- The vertical shaft of a carousel of 30 vials in a laboratory instrument. It turns in steps, at up to 30°/s.
- Heights are from the lower face of the lower bearing.
- Two ball bearings, 15 mm bore and 9 mm wide, at 0 to 9 and 18 to 27, with a loose spacer between their inner rings.
- Belt pulley at -16 to 0, bore 12, with its key centred at -8.5.
- Index disc at 29 to 30.5, bore 12. Carousel hub at 30.5 to 47.5, bore 12, with its key centred at 38.
- Both keys are 4 × 4 × 10 mm and in line.
- An M5 × 12 screw with a 1.2 mm washer must draw each end's stack tight.
- Torque up to 2.4 N·m; 28 N of vials when all 30 places are full, or half of them, 14 N, on one side alone.
- Indoor air with solvent vapour. 200 a year.

The end screws can only tighten the stacks if something between them stands firm. That is a 20 mm collar from 27 to 29: the pulley, bearings and spacer are drawn up against it, the disc and hub down on it.

The screws must pull on the parts and not on the shaft, so both ends stop 0.3 mm short. The step up to the bearing seat likewise begins 0.3 mm inside the lower bearing, so that the pulley meets the ring.

It is turned from 303 stainless, which cuts cleanly and needs no coating on its fits. The seat is 15.008 mm for a light press; the ends are 11.98 mm to slide into their bores.

Two key seats are milled 2.5 mm deep. Their floors are 3.5 mm from the axis, which leaves a wall of 1 mm over the M5 thread. Even if only the 7 mm tube round the thread carried the torque, 2.4 N·m would give about 48 MPa of shear; 303 yields at about 120 MPa. The M5 threads are 12 mm deep, and the screws enter 10.5 mm.

The part in FreeCAD (millimetres):

```python
"""Vial spindle, upright along z. The lower face of the lower bearing is at z = -8, so the brief's heights are z + 8."""

import math
import FreeCAD as App
import Part
from FreeCAD import Vector

X, Y, Z = Vector(1, 0, 0), Vector(0, 1, 0), Vector(0, 0, 1)
PITCH = {3: 0.5, 4: 0.7, 5: 0.8, 6: 1, 8: 1.25, 10: 1.5, 12: 1.75, 16: 1.5, 20: 1.5}
LEAD = 0.5  # lead-in of bores and shaft ends


def slope(angle):
    return math.tan(math.radians(angle))


BEARING_BORE = 15
BEARING_W = 9
BEARING_Z = (-8, 10)
STUB_D = 12
COLLAR_Z = 21
DISC_T = 1.5
HUB_T = 12
PILOT_H = 5
PULLEY_Z = (-24, -11)
KEY_W = 4
KEY_L = 10
KEY_SEAT = 3.5
PULLEY_KEY = -16.5
VIAL_HUB_KEY = COLLAR_Z + 9
HUB_L = HUB_T + PILOT_H


def drill(shape, d, point, way, depth, tip=False):
    """A hole from this point along way; a blind one may end in the drill's point."""
    shape = shape.cut(Part.makeCylinder(d / 2, depth, point, way))
    if tip:
        shape = shape.cut(Part.makeCone(d / 2, 0, d / 2 / slope(70), point + way * depth, way))
    return shape


def tap(shape, d, point, way, depth):
    """A blind thread, with the tap drill's hole below it."""
    shape = drill(shape, d, point, way, depth)
    return drill(shape, round(d - PITCH[d], 1), point, way, depth + 2 * PITCH[d], tip=True)


def turned(profile):
    """Revolves a section of (radius, z) corners about z."""
    points = [Vector(x, 0, z) for x, z in profile]
    face = Part.Face(Part.makePolygon(points + points[:1]))
    return face.revolve(Vector(0, 0, 0), Z, 360)


def key_shape(z):
    w = KEY_W / 2
    low, high = Vector(KEY_SEAT, 0, z - (KEY_L - KEY_W) / 2), Vector(KEY_SEAT, 0, z + (KEY_L - KEY_W) / 2)
    return Part.Face(Part.Wire([
        Part.LineSegment(low + Y * w, high + Y * w).toShape(),
        Part.Arc(high + Y * w, high + Z * w, high - Y * w).toShape(),
        Part.LineSegment(high - Y * w, low - Y * w).toShape(),
        Part.Arc(low - Y * w, low - Z * w, low + Y * w).toShape(),
    ]))


z0 = PULLEY_Z[0]
z1 = COLLAR_Z + DISC_T + HUB_L
keys = (PULLEY_KEY, VIAL_HUB_KEY)

z0, z1, r, seat, step = z0 + 0.3, z1 - 0.3, STUB_D / 2 - 0.01, BEARING_BORE / 2 + 0.004, BEARING_Z[0] + 0.3
part = turned([(0, z0), (r - LEAD, z0), (r, z0 + LEAD), (r, step), (seat - LEAD, step), (seat, step + LEAD), (seat, BEARING_Z[1] + BEARING_W), (10, BEARING_Z[1] + BEARING_W),
               (10, COLLAR_Z), (r, COLLAR_Z), (r, z1 - LEAD), (r - LEAD, z1), (0, z1)])
part = tap(part, 5, Vector(0, 0, z0), Z, 12)
part = tap(part, 5, Vector(0, 0, z1), Z * -1, 12)
for z in keys:
    part = part.cut(key_shape(z).extrude(X * (STUB_D - KEY_SEAT)))

result = part
Part.show(result)
```
